Inside a robot's hollow base, four pairs of cable plugs must be held so that the arm's harness can be parted from the base's wiring, and the harness itself must be clamped 72 mm below the floor it comes through. From the harness axis and that floor's underside, two M4 screws of the reducer above are free to use at x = 24, y = ±10, the harness leaves an 18 mm tube on the axis, and the column's inner wall stands at a radius of 47 mm; the plugs snap into openings of 16.3 × 7.3, 19.3 × 7.3, 10.4 × 5.4 and 12.4 × 5.4 mm, and the clamp is a saddle for 14 mm with two M3 screws 23 mm apart. It should bear a 50 N tug in any direction while the harness is threaded, and earth itself to the bare floor; 600 a year.

One L of sheet steel does both jobs: a short foot under the two reducer screws, and a long stem that runs down beside the harness. It is laser cut with all its openings, bent once, tapped and zinc plated.

The stem's face stands 9.5 mm from the axis, just outside the tube's 9 mm radius, so the harness comes down straight along it to the clamp. The stem is 32 mm wide and 77 mm long. A 50 N tug at the clamp bends it at the foot with 50 × 72 / (32 × 2.5² / 6) = 108 MPa. In 2 mm sheet that would be 169 MPa, too much for soft DC01, so the sheet is 2.5 mm.

Two wings widen the stem to 72 mm for the plugs, with two openings on each side. Their corners lie 38 mm from the axis, which leaves 9 mm to the wall. The M3 threads for the saddle are cut straight into the sheet.

The largest opening reaches from y = 13.85 to 33.15, 2.15 mm into the stem, so it is cut through stem and wing alike. In the wing alone it would be 17.15 mm wide, and its 19.3 mm plug wouldn't go in. At that height 72 - 19.3 - 12.4 = 40.3 mm of sheet is left across the bracket, more than the 32 mm at the foot.

The model, in CadQuery:

```python
"""Plug bracket. The origin is on the harness axis at the floor's underside, and z points down."""

import math
import cadquery as cq

CLEAR = {3: 3.4, 4: 4.5, 5: 5.5, 8: 9}


def ring(d, count, start=0):
    return [(d / 2 * math.cos(a), d / 2 * math.sin(a)) for a in (math.radians(start + 360 * k / count) for k in range(count))]


SIZE_17_HOLLOW_OUT_PCD, SIZE_17_HOLLOW_OUT_SCREWS = 52, 8
LARGE_CLAMP_WIDTH, LARGE_CLAMP_SCREW = 10, 11.5

BRACKET_T, BRACKET_OFFSET, BRACKET_WIDTH, BRACKET_FOOT, BRACKET_CLAMP = 2.5, 9.5, 32, 29, 72
BRACKET_LENGTH = BRACKET_CLAMP + LARGE_CLAMP_WIDTH / 2
BRACKET_TAP_D = 3
BRACKET_TAPS = [(-LARGE_CLAMP_SCREW, BRACKET_CLAMP), (LARGE_CLAMP_SCREW, BRACKET_CLAMP)]
PLUG_WINGS, PLUG_WINGS_Z = (72, 28), 28
PLUG_WINDOWS = {  # the plug pairs between the base's wiring and the arm's harness: housing, place and size
    "SLU power": ("Micro-Fit 2x5", (25, 22), (16.3, 7.3)),  # Micro-Fit 3.0, rated 600 V and 5 A, for the motor phases
    "RBT power": ("Micro-Fit 2x6", (23.5, 34), (19.3, 7.3)),  # one size larger, so that the two can't be swapped
    "brakes": ("DF11 2x4", (-25, 22), (10.4, 5.4)),
    "tool lines": ("DF11 2x5", (-25, 34), (12.4, 5.4)),
}
OUTPUT_SPOTS = ring(SIZE_17_HOLLOW_OUT_PCD, SIZE_17_HOLLOW_OUT_SCREWS, 180 / SIZE_17_HOLLOW_OUT_SCREWS)
BRACKET_SCREWS = [OUTPUT_SPOTS[k] for k in (0, -1)]

x, t = BRACKET_OFFSET, BRACKET_T


def pad(size, corner, spot):
    """A block with round corners, as thick as the stem and in its plane."""
    return (
        cq.Workplane("YZ", origin=(x, 0, 0))
        .center(*spot)
        .rect(*size)
        .extrude(t)
        .edges("|X")
        .fillet(corner)
    )


bracket = (
    cq.Workplane("XZ")
    .moveTo(BRACKET_FOOT, 0)
    .lineTo(BRACKET_FOOT, t)
    .lineTo(x + 2 * t, t)
    .tangentArcPoint((x + t, 2 * t), relative=False)
    .lineTo(x + t, BRACKET_LENGTH)
    .lineTo(x, BRACKET_LENGTH)
    .lineTo(x, 2 * t)
    .tangentArcPoint((x + 2 * t, 0), relative=False)
    .close()
    .extrude(BRACKET_WIDTH / 2, both=True)
)
bracket = bracket.union(pad(PLUG_WINGS, 3, (0, PLUG_WINGS_Z)))
for _, spot, size in PLUG_WINDOWS.values():  # cut last, as the largest reaches into the stem
    bracket = bracket.cut(pad(size, 0.4, spot))

screws = cq.Workplane("XY").pushPoints(BRACKET_SCREWS).circle(CLEAR[4] / 2).extrude(t)
taps = cq.Workplane("YZ", origin=(x, 0, 0)).pushPoints(BRACKET_TAPS).circle(BRACKET_TAP_D / 2).extrude(t)

result = bracket.cut(screws).cut(taps)
```
